A glass encoder disc must run true on the end of a motor's shaft, at up to 2500 rpm and about 100 °C, and this piece carries it. Taking the shaft's rear shoulder as datum: a 12 mm stub runs back 10 mm with an M4 thread in its end; a shim of 0.1 to 1 mm, normally 0.5 mm, lies on the shoulder to set height; the disc (56 × 18 × 1 mm) starts at 15.5 mm, with a ring magnet (24 × 18 × 1 mm) on it that counts turns; a fixed board lies at 19 mm, and a fixed part with a 25 mm hole surrounds the first 5.5 mm. Yearly need: 3,000.

Everything that matters here is round and shares one axis, so I turn it. Stainless 303 cuts well, doesn't rust beside the disc and is nearly non-magnetic, so it won't draw off the small magnet's field.

The 12 mm bore is 10.5 mm deep. With the normal shim that leaves 1 mm beyond the stub, so the hub always seats on the shim and never on the shaft's end. One M4 screw on the axis clamps it and keeps the balance; its head is sunk in an 8.5 mm pocket, over a floor of 3 mm.

The body is 20 mm across to pass the 25 mm hole. A flange of 28 × 2 mm backs the disc, whose seat is 15 mm from the hub's front. The 17.94 mm spigot leaves the disc 0.06 mm of play, so its track can be centred before the glue cures. The end stays 1.5 mm short of the board.

The part in CadQuery (millimetres):

```python
"""Encoder hub, built from its front face at z = 0, which lies on the shim; Z points toward the board.

A size that ends in _AT is a distance behind the motor's mounting face; the shaft's rear shoulder is at 220.
"""

import cadquery as cq

LEAD_IN = 0.5
SLIP = 0.03                     # comes off a spigot or shaft
CLEAR = {3: 3.4, 4: 4.5, 5: 5.5, 6: 6.6}
FLANGE_T = 10
FLANGE_LAND = 3
FRAME_AT, FRAME_L = FLANGE_T + FLANGE_LAND, 197
STUB_D, STUB_AT, SHAFT_END_AT = 12, 220, 230
HOUSING_AT = FRAME_AT + FRAME_L
BOSS_END = 13
BASE_AT = HOUSING_AT + BOSS_END
BASE_H = 16
BOARD_AT = BASE_AT + BASE_H
SENSOR_H = 0.9
READ_GAP = 1.6
DISC_BORE = 18
DISC_T = 1
COUNT_MAGNET = (24, 1)
DISC_AT = BOARD_AT - SENSOR_H - READ_GAP - DISC_T
SHIM = (18, STUB_D, 0.5)                        # DIN 988, picked from 0.1 to 1 to set the gap within 0.1
HUB_AT, HUB_D, HUB_FLANGE_D, HUB_FLANGE, HUB_SCREW_SEAT, HUB_POCKET = STUB_AT + SHIM[2], 20, 28, 2, 13.5, 8.5

DISC_SEAT = DISC_AT - HUB_AT
HUB_L = DISC_SEAT + DISC_T + COUNT_MAGNET[1]
HUB_BORE_DEPTH = SHAFT_END_AT - STUB_AT + 0.5

flange = (
    cq.Workplane("XY", origin=(0, 0, DISC_SEAT - HUB_FLANGE))
    .circle(HUB_FLANGE_D / 2)
    .extrude(HUB_FLANGE)
    .edges("%CIRCLE")
    .chamfer(0.3)
)
spigot = (
    cq.Workplane("XY", origin=(0, 0, DISC_SEAT))
    .circle(DISC_BORE / 2 - SLIP)
    .extrude(HUB_L - DISC_SEAT)
    .faces(">Z")
    .edges()
    .chamfer(0.3)
)

hub = (
    cq.Workplane("XY")
    .circle(HUB_D / 2)
    .extrude(DISC_SEAT - HUB_FLANGE)
    .union(flange)
    .union(spigot)
    .faces(">Z")
    .workplane(origin=(0, 0, HUB_L))
    .cboreHole(CLEAR[4], HUB_POCKET, HUB_L - HUB_SCREW_SEAT)
    .faces("<Z")
    .workplane(origin=(0, 0, 0))
    .hole(STUB_D, HUB_BORE_DEPTH)
    .faces("<Z")
    .edges()
    .chamfer(LEAD_IN)
)

result = hub
```
